Behind each impeller of a three-stage coolant pump, fixed vanes lead the liquid back toward the shaft. A partition must part them from the impeller, so that the liquid goes round its edge and enters the vanes from outside.

- Seven vanes stand on it and reach 36 mm from the axis. Each has two tongues, 3 x 1 mm, bent with the vane to a radius of 14.7 mm and centred at radii of 33.0 and 27.1 mm. Seen from above, the inner one lies 12.1° further anticlockwise. They stand at 31.6° and 53.6° to the tangent.
- A shaft sleeve, 20 mm across, turns in its middle.
- One plate in three also carries a bearing hub, 28 mm across with a 21.6 mm bore.
- The impeller, 64 mm across, turns 2.6 mm below.
- The wall around has a bore of 79.5 mm; 80 L/min must pass.
- The joints can be reached only from below.
- 30,000 a year, in coolant up to 80 °C.

A flat ring is enough here, so it is stamped from 0.8 mm stainless 304 in one tool.

The outside is 72 mm, which just covers the vanes. A smaller plate would leave their outer ends open to the impeller, and a larger one would narrow the way up. As it is, 3.7 mm stays free all round, or 890 mm². At 80 L/min the liquid passes it at 1,333 / 8.9 = 150 cm/s.

The 21.6 mm hole clears the turning sleeve by 0.8 mm a side and matches the bore of the bearing hub. All three plates can therefore be the same, with or without a hub.

Fourteen slots, 3.2 x 1.2 mm, take the vanes' curved tongues with 0.13 mm of play in all across the slot, and 0.10 mm along it. They set place and angle of every vane without a jig for each. The tongues show on the underside, where the laser can reach them.

The part in FreeCAD (millimetres):

```python
"""Vane plate."""

from math import acos, cos, degrees, radians, sqrt

import FreeCAD as App
import Part
from FreeCAD import Vector

SHELL_T = 0.8
BLADE_T = 1
VANES = 7
VANE_ARC = (22, 35.1, 70, 20)
PLATE_D = 72
PLATE_HOLE = 21.6
TONGUE_L, TONGUE_PLAY, TONGUES_AT = 3, 0.2, (0.25, 0.7)  # the vanes' tongues: length, what the slot adds to their length and thickness (their curve takes up part of it), and places along the arc from its outer end


def ring(d, bore, length):
    return Part.makeCylinder(d / 2, length).cut(Part.makeCylinder(bore / 2, length))


def swept_back(r1, r2, angle1, angle2):
    """The one arc that crosses both radii at these angles: its radius, its centre's distance from the axis, and its sweep."""
    radius = (r2**2 - r1**2) / (2 * (r2 * cos(radians(angle2)) - r1 * cos(radians(angle1))))
    centre = sqrt(r1**2 + radius**2 - 2 * r1 * radius * cos(radians(angle1)))
    start, end = (degrees(acos((r**2 - centre**2 - radius**2) / (2 * centre * radius))) for r in (r1, r2))
    return radius, centre, end, start - end


def turn(angle):
    return App.Placement(Vector(0, 0, 0), App.Rotation(Vector(0, 0, 1), angle))


def strip_places(arc, count, z):
    _, centre, first, _ = swept_back(*arc)
    return [turn(360 / count * k) * App.Placement(Vector(centre, 0, z), App.Rotation(Vector(0, 0, 1), first)) for k in range(count)]


def tongue_slots(arc, count, depth):
    radius, _, _, sweep = swept_back(*arc)
    width, length = BLADE_T + TONGUE_PLAY, TONGUE_L + TONGUE_PLAY
    slot = Part.makeBox(width, length, depth, Vector(radius - width / 2, -length / 2, 0))
    return [slot.transformed((place * turn(at * sweep)).toMatrix()) for place in strip_places(arc, count, 0) for at in TONGUES_AT]


plate = ring(PLATE_D, PLATE_HOLE, SHELL_T)
plate = plate.cut(Part.makeCompound(tongue_slots(VANE_ARC, VANES, SHELL_T)))

result = plate
Part.show(result)
```
